One half of a 25 mm wide electronics module, three modules to a controller, so 30,000 a year. The seam with the other half is y = 0 and this half may reach y 12.5. x runs up the cabinet, z forward.

- Board: 1.6 mm, from y 7 to 8.6, with 2.2 mm holes at (x, z) (-36, 33), (41, 35), (34, 63) and (8, 63). The other half has 2.2 mm bores in line, starting at y 6.8, and three snap hooks at (9, 74.3), (-41.6, 26.5) and (40.4, 26.5), whose barbs catch at y 0.1. A 16 mm wide board tab leaves toward the base at x -9.
- Base: rim at z 21. Its end walls have slots at y 1.1 to 6.3, upper edge z 9.75. Their inner faces run from x -47.5 and 50 at the rim to x -47.2 and 48.2 at z 1.9.
- Front cover: sits at z 44, below x 4.5. Its side has 5.4 mm wide windows at x -20.2 and -1, lower edge z 51.8.
- Roof at z 79: two 4 mm switch rotors at x 16 and 26.4, y 1; a light guide with six pipes at x 33 to 45, y 3.3; and a 0.5 mm adhesive panel.

A plug may be pulled forward with 50 N. Up to 2.4 W leaves by natural draught, and no vent may pass a 12.5 mm probe.

At 30,000 a year this is a moulding, in flame-retardant polycarbonate with 1.5 mm walls.

Four 4.3 mm posts stop at the board's face. From them 1.8 mm pins pass through the board and 4.2 mm beyond, into the other half's bores, so the same pins set the board and line up the halves. Three snap hooks close the seam without screws.

Two legs, 4.8 mm wide and 1.5 mm thick, drop into the base's slots and catch with 0.7 mm barbs. One leg alone under 50 N sees about 7 MPa of tension and 33 MPa of bending, below yield at some 60 MPa.

Air enters by five slots 2.4 mm high in the lower end. It leaves through a ridged lattice at the top with six cells, each 4.5 mm wide, far too narrow for the probe.

The roof has a 0.5 mm recess so that the panel lies flush, 4.6 mm holes for the rotors and a stepped seat for the light guide. Two tabs with barbs hold the front cover.

The part in CadQuery (millimetres):

```python
"""Far housing half."""

import math

import cadquery as cq

BOTH = (1, -1)
WALL, PCB, FILM = 1.5, 1.6, 0.5
DRAFT, SHUT_OFF = 0.6, 2.5  # degrees
PLAY = 0.2  # behind the hooks' barbs
SLICE, HALF = 12.5, 12.4
BACK, FOOT, FRONT = -49, 49.5, 51.5  # x of the lower end, and of the upper end at the foot and at the rim
RIM, CEILING, TOP = 21, 76.5, 79
RAIL_X = -9
FLOOR = 1.9
VENT_ROWS, VENT_H = [3 + 3 * n for n in range(6)], 1.5
ARCH = [(52.3, 38), (52.6, 51), (52, 64), (50, 78)]  # x, z of the lattice's cross ribs
RIDGE, RIDGE_W, FIN, CELL_W, LATTICE_X = 2, 10.8, 1.2, 4.5, 48.6
CELL_ROWS = ((39.1, 50.7, 50.4), (51.8, 63.5, 50.1), (64.6, 75.7, 48.3))  # z from, z to, x of the inner edge
END = [(FRONT, RIM), *ARCH, (48.7, 78), (48.7, 77.6), (47.6, 77.6), (47.6, 78.3), (47, TOP)]
END_ROOM = [(FRONT - WALL, RIM + WALL), *[(x - WALL, z) for x, z in ARCH[:3]], (LATTICE_X, CEILING)]
SEAM_X, FACET_X, CROWN_W, FACET_DROP = 4.5, 28.5, 15, 3.3
SEAT_Z, COVER_TABS, TAB_W, TAB_CATCH = 44, (-20.2, -1), 5, 52  # the tabs stand clear of the solder tails of the plugs' sockets
LOW_HOOKS = [(-41.6, 26.5, 3.4, 1), (40.4, 26.5, 3.4, 1)]  # x, z, width of the window, side of the arm
MODULE_HOOKS = [(9, 74.3, 3, -1), *LOW_HOOKS]
SUPPLY_POSTS = [(-36, 33), (41, 35), (34, 63)]
MODULE_POSTS = [*SUPPLY_POSTS, (8, 63)]
FAR_LEG = (1.3, 6.1)
LEG_SEAT, LEG_PLAY, BARB = VENT_ROWS[2] + VENT_H / 2, 0.1, 0.7
DIALS = (16, 26.4)
DIAL_Y = 1
DIAL_HOLE = 4.6
SWITCH_Z = 76.2
LAMPS = [44.6 - 2.3 * n for n in range(6)]
LAMP_Y = 3.3
PIPE_W = 1.2
PIPE_D = 2.8
PANEL_EDGE = [(10, 7), (29, 10.7), (29.3, 11.5), (46, 11.5)]
PANEL = [*PANEL_EDGE[::-1], *[(x, -y) for x, y in PANEL_EDGE]]
BOARD_Y = 7
PIN = 1.8
PILOT = 4.2
BOSS = 4.3
BUS_W = 16


def span(u0, u1, v0, v1):
    return [(u0, v0), (u1, v0), (u1, v1), (u0, v1)]


def about(u, v, width, height):
    return span(u - width / 2, u + width / 2, v - height / 2, v + height / 2)


def across(axis, outline, at):
    """The points of an outline square to an axis: (y, z) on X, (x, z) on Y, (x, y) on Z."""
    if axis == "X":
        return [cq.Vector(at, u, v) for u, v in outline]
    if axis == "Y":
        return [cq.Vector(u, at, v) for u, v in outline]
    return [cq.Vector(u, v, at) for u, v in outline]


def inset(outline, distance):
    """The outline with each side moved inward, and its corners kept sharp."""
    before, after = outline[-1:] + outline[:-1], outline[1:] + outline[:1]
    area = sum(u * v1 - u1 * v for (u, v), (u1, v1) in zip(outline, after))
    shift = distance if area > 0 else -distance
    corners = []
    for (u0, v0), (u, v), (u1, v1) in zip(before, outline, after):
        a, b = math.hypot(u - u0, v - v0), math.hypot(u1 - u, v1 - v)
        au, av, bu, bv = (u - u0) / a, (v - v0) / a, (u1 - u) / b, (v1 - v) / b
        reach = shift / (1 + au * bu + av * bv)
        corners.append((u - reach * (av + bv), v + reach * (au + bu)))
    return corners


def prism(axis, outline, start, end, draft=DRAFT):
    """An outline sketched at start and extruded to end, narrowing by the draft."""
    near = across(axis, outline, start)
    far = across(axis, inset(outline, abs(end - start) * math.tan(math.radians(draft))), end)
    sides = [[near[n - 1], near[n], far[n], far[n - 1]] for n in range(len(outline))]
    faces = [cq.Face.makeFromWires(cq.Wire.makePolygon(points, close=True)) for points in (near, far, *sides)]
    return cq.Workplane(obj=cq.Solid.makeSolid(cq.Shell.makeShell(faces)))


BASE_ROOM = [(BACK + 0.3 + WALL, FLOOR), (FOOT + 0.2 - WALL, FLOOR), (FRONT - WALL, RIM), (BACK + WALL, RIM)]
MODULE_SIDE = [(BACK, RIM), *END, (SEAM_X, TOP), (SEAM_X, SEAT_Z), (BACK, SEAT_Z)]
MODULE_ROOM = [(BACK + WALL, RIM + WALL), *END_ROOM, (BACK + WALL, CEILING)]
INLETS, INLET_L = [about(BACK, 25.7 + 3.8 * n, 4, 2.4) for n in range(5)], 8
BUS_SLOT = about(RAIL_X, RIM + 1, BUS_W + 1.6, 3.4)

LEG_CATCH = LEG_SEAT - LEG_PLAY
LEG = [(-0.1, RIM + 1), (-0.1, LEG_CATCH), (BARB, LEG_CATCH), (BARB, LEG_CATCH - 0.2), (-0.6, LEG_CATCH - 1.9), (-1.55, LEG_CATCH - 1.9),
       (-1.6, RIM - 0.6), (-2.1, RIM), (-2.1, RIM + 1)]  # out from the face that it snaps behind, z


def leg_outlines():
    """The upper and the lower leg, which follow the base's end walls and snap into a vent or window."""
    return [[(low + (high - low) * (z - FLOOR) / (RIM - FLOOR) + way * out, z) for out, z in LEG]
            for (low, _), (high, _), way in ((BASE_ROOM[1], BASE_ROOM[2], 1), (BASE_ROOM[0], BASE_ROOM[3], -1))]


inside, ridge = HALF - WALL, SLICE / 2
half = prism("Y", MODULE_SIDE, 0, HALF).cut(prism("Y", MODULE_ROOM, 0, inside))

# One slice of the vent lattice: an arched ridge with two columns of three cells
sections = [
    cq.Wire.makePolygon(
        [
            cq.Vector(x - 0.2, ridge - RIDGE_W / 2, z),
            cq.Vector(x + RIDGE, ridge - 0.4, z),
            cq.Vector(x + RIDGE, ridge + 0.4, z),
            cq.Vector(x - 0.2, ridge + RIDGE_W / 2, z),
        ],
        close=True,
    )
    for x, z in [(x, min(z, 77.8)) for x, z in ARCH]
]
half = half.union(cq.Workplane(obj=cq.Solid.makeLoft(sections, True)))
x, z = ARCH[-1]
half = half.cut(prism("Y", [(x, z), (x + 3, z - 1.3), (x + 3, z)], ridge - 6, ridge + 6, 0))
half = half.cut(prism("Z", [(x + 0.3, ridge - 2.6), (x + 1.5, ridge), (x + 0.3, ridge + 2.6)], z, z - 1.1, 0))
for low, high, inner in CELL_ROWS:
    for way in BOTH:
        half = half.cut(prism("X", span(ridge + way * FIN / 2, ridge + way * (FIN / 2 + CELL_W), low, high), 55, inner))

# Apron, fin, low cell, chevron and marks under the lattice
x, z = ARCH[0]
half = (
    half.union(prism("Y", [(FRONT, 25.8), (x - 0.1, 28), (x - 0.1, z), (FRONT, z)], ridge, HALF))
    .union(prism("X", span(ridge - FIN / 2, ridge + FIN / 2, 26.5, z), FRONT, x + RIDGE - 0.1))
    .cut(prism("Y", [(x - 0.1, 26.4), (x + RIDGE, z), (x + 3, z), (x + 3, 26.4)], ridge - 1, ridge + 1, 0))
    .cut(prism("X", [(0.8, 37.4), (5.3, 37.4), (5.3, 31), (0.8, 34.3)], 53, 50, 0))
    .union(prism("X", [(0, 33.8), (5.7, 29.6), (5.7, 28.3), (0, 32.5)], FRONT, x + 0.4, 0))
    .cut(prism("X", span(0, 4.8, 27, 28), 53, FRONT - 0.1, 0))
    .cut(prism("X", about(8.3, 24, 4, 1.2), 53, FRONT - 0.4, 0))
)

# Roof: facet, panel recess and switch holes
facet = cq.Wire.makePolygon(
    across("X", [(CROWN_W / 2, TOP), (HALF, TOP - FACET_DROP), (HALF, TOP)], SEAM_X), close=True
)
run = cq.Vector(FACET_X - SEAM_X, 4, 0)
dial_holes = (
    cq.Workplane("XY", origin=(0, 0, SWITCH_Z))
    .pushPoints([(x, DIAL_Y) for x in DIALS])
    .circle(DIAL_HOLE / 2)
    .extrude(TOP - SWITCH_Z)
)
half = (
    half.union(prism("X", [(8.9, CEILING + 0.1), (11, CEILING + 0.1), (11, CEILING - WALL)], SEAM_X + 0.2, 18, 0))
    .cut(cq.Workplane(obj=cq.Solid.extrudeLinear(facet, [], run)))
    .cut(prism("Z", inset(PANEL, -0.1), TOP, TOP - FILM, 0))
    .cut(dial_holes)
)

# Air inlets and the cover's snap tabs
for inlet in INLETS:
    half = half.cut(prism("Y", inlet, 0, INLET_L, SHUT_OFF))
TAB = [(0, SEAT_Z - 4), (0, SEAT_Z - 0.1), (-0.2, SEAT_Z), (-0.2, TAB_CATCH), (0.65, TAB_CATCH), (0.65, TAB_CATCH + 0.3),
       (-0.5, TAB_CATCH + 2.4), (-1.4, TAB_CATCH + 2.4), (-1.4, SEAT_Z - 2)]
for x in COVER_TABS:
    half = half.union(prism("X", [(inside + y, z) for y, z in TAB], x - TAB_W / 2, x + TAB_W / 2, 0))

# Snap hooks that meet their twins at the seam, each over its moulding window
for x, z, width, arm in MODULE_HOOKS:
    hook = prism("Y", about(x, z - arm * 0.65, 5, 2.1), inside, -1.8).intersect(
        prism("Y", about(x, z, width - 0.06, 6), HALF, -1.8, SHUT_OFF)
    )
    barb = [(-0.3, z + arm * 0.45), (-1.9, z + arm * 0.45), (-1.9, z - arm * 0.5)]
    window = prism("Y", about(x, z + arm * 0.95, 5, 3), HALF, -PLAY / 2).intersect(
        prism("Y", about(x, z - arm * 0.45, width, 3), HALF, -PLAY / 2, SHUT_OFF)
    )
    half = half.union(hook).cut(prism("X", barb, x - width / 2, x + width / 2, 0)).cut(window)

# Posts, and pins with a tapered tip, through a board's holes
seat, tip = BOARD_Y + PCB, BOARD_Y - PILOT + 0.6
half = half.union(
    cq.Workplane("XZ", origin=(0, inside, 0)).pushPoints(MODULE_POSTS).circle(BOSS / 2).extrude(inside - seat)
)
pin_end = PIN / 2 - (seat - tip) * math.tan(math.radians(DRAFT))
for x, z in MODULE_POSTS:
    pin = cq.Solid.makeCone(PIN / 2, pin_end, seat - tip, cq.Vector(x, seat, z), cq.Vector(0, -1, 0))
    point = cq.Solid.makeCone(PIN / 2 - 0.06, 0.5, 0.6, cq.Vector(x, tip, z), cq.Vector(0, -1, 0))
    half = half.union(cq.Workplane(obj=pin)).union(cq.Workplane(obj=point))

half = half.cut(prism("Y", BUS_SLOT, 0, BOARD_Y + PCB + 0.3, SHUT_OFF))

# Light guide seat
middle, length = (LAMPS[0] + LAMPS[-1]) / 2, LAMPS[0] - LAMPS[-1] + PIPE_W + 0.3
half = half.cut(prism("Z", about(middle, LAMP_Y, length, PIPE_D + 0.3), TOP, CEILING - 0.2, 0))
half = half.cut(prism("Z", about(middle, LAMP_Y + 0.5, length + 1, PIPE_D + 1.3), TOP, TOP - FILM - 1, 0))

for leg in leg_outlines():
    half = half.union(prism("Y", leg, *FAR_LEG))

result = half
```
